- Keeps dirt out of a vacuum pump's inlet in transit and storage.
- It sits on a KF25 flange: a rim 40 mm in diameter and 3 mm thick, whose underside slopes away at 15° to a 28 mm neck.
- It must stay on when the pump is shaken in its box, yet come off by hand without tools, and go back on.
- It sees no vacuum. The pump never runs with it fitted.
- Clean, dry packing, normal storage temperatures; 3,000 a year.

A cap that grips by stretching needs a soft plastic, so this is LDPE, injection moulded in one piece with 1 mm walls.

The skirt reaches 4.5 mm down, past the 3 mm rim. Just below the rim a bead runs round the inside at 39.3 mm diameter. To pass the 40 mm rim it stretches by 0.7 / 39.3 = 1.8%, which LDPE takes many times over. The same stretch lets the moulding strip off its core, so the tool needs no moving parts for the undercut.

The skirt's mouth opens to 40.2 mm and leads the cap on. Its top outer edge is bevelled by 0.4 mm.

The model, in OpenSCAD:

```openscad
// Dust cap.

$fn = 180;

KF_D = 40;
KF_RIM = 3;
CAP_T = 1;
CAP_H = 5.5;
CAP_BEAD = 0.35;

r = KF_D / 2;

// A solid about z from its half section (r, z).
module turned(outline) {
    rotate_extrude()
        polygon(outline);
}

turned([
    [0, CAP_T],
    [r + CAP_T - 0.4, CAP_T],
    [r + CAP_T, CAP_T - 0.4],
    [r + CAP_T + 0.15, CAP_T - CAP_H],
    [r + 0.1, CAP_T - CAP_H],
    [r - CAP_BEAD, -KF_RIM - 0.6],
    [r + 0.05, -KF_RIM],
    [r, 0],
    [0, 0]
]);
```
